A lever's steel cam works a small hydraulic damper, and this part carries the force between them. Datum is the top face of the sleeve that guides it.

The sleeve's bore is 11 mm, ground, and 14 mm long from the datum down. At rest the cam's lowest line is 6.3 mm above datum; at the end of braking it is level with it. The cam has an 8 mm radius and is wider than the bore. It is of 42CrMo4, quenched and tempered to a yield of 650 MPa. Its contact wanders from 1.5 mm on one side of the axis to 1.5 mm on the other. The damper's 8 mm plunger has its end face 10.2 mm below datum at rest, with a 4 mm hole 7 mm deep, chamfered 0.5 mm at the mouth.

The force reaches 3.1 kN at every hard stop, and two million stops are wanted. The plunger must see no side load. There is grease, and some dust. Yearly need: 3,000.

The cam touches along a line, so contact pressure rules. The pin fills the bore at 10.97 mm. After its 0.4 mm edge chamfer, the shortest line, 1.5 mm off centre, is 9.7 mm long. That gives 0.418 × √(3,100 × 210,000 / (9.7 × 8)) = about 1,210 MPa. I take 100Cr6, turned, hardened to 60 HRC and ground.

That saves the pin but not the cam. With a yield of 650 MPa, the cam starts to give beneath its surface at 1.67 × 650 = about 1,090 MPa, and the pin loads it 11% beyond that. So I ask the lever's designer to have the cam induction-hardened wherever the pin touches it, to at least 53 HRC and 1 mm deep. Steel that hard yields at 1,400 MPa or more, which lifts the limit to 1.67 × 1,400 = about 2,340 MPa. The shear peaks only about 0.13 mm down, well inside the hard layer.

The top is flat. Wherever the cam touches it, the normal force points straight down. At 1.5 mm off centre it also tips the pin, with 3,100 × 1.5 = 4,650 N mm, which presses up to about 490 N against each end of a 9.5 mm guide. The sleeve takes that, and the cam's friction. The length of 16.5 mm is the 6.3 above the sleeve plus the 10.2 down to the plunger, so the pin is always guided over at least 9.5 mm.

Below, a shank of 3.85 mm, 6 mm long, sits loosely in the plunger's hole and is bonded. The shoulder around it carries the load. A small fillet strengthens the shank's root. Life at this pressure is still to be tested.

The model, in CadQuery:

```python
"""Thrust pin, upright. Z = 0 is its shoulder on the plunger, 10.2 mm below the brief's datum at rest."""

import cadquery as cq

EDGE = 0.5  # radius of the fillet at the shank's root
PILOT_PLAY = 0.03
THRUST_D, THRUST_H, THRUST_EDGE, SHANK_D, SHANK_L, SHANK_PLAY = 11, 16.5, 0.4, 4, 6, 0.15  # its top is flat, so the cam presses straight down

r, shank = (THRUST_D - PILOT_PLAY) / 2, (SHANK_D - SHANK_PLAY) / 2
pin = cq.Workplane("XY").circle(r).extrude(THRUST_H).edges("%CIRCLE").chamfer(THRUST_EDGE)
pin = pin.union(
    cq.Workplane("XY").circle(shank).extrude(-SHANK_L).faces("<Z").edges().chamfer(THRUST_EDGE)
)
root = cq.selectors.BoxSelector(
    (-shank - 0.1, -shank - 0.1, -0.1), (shank + 0.1, shank + 0.1, 0.1), boundingbox=True
)
pin = pin.edges(root).fillet(EDGE)

result = pin
```
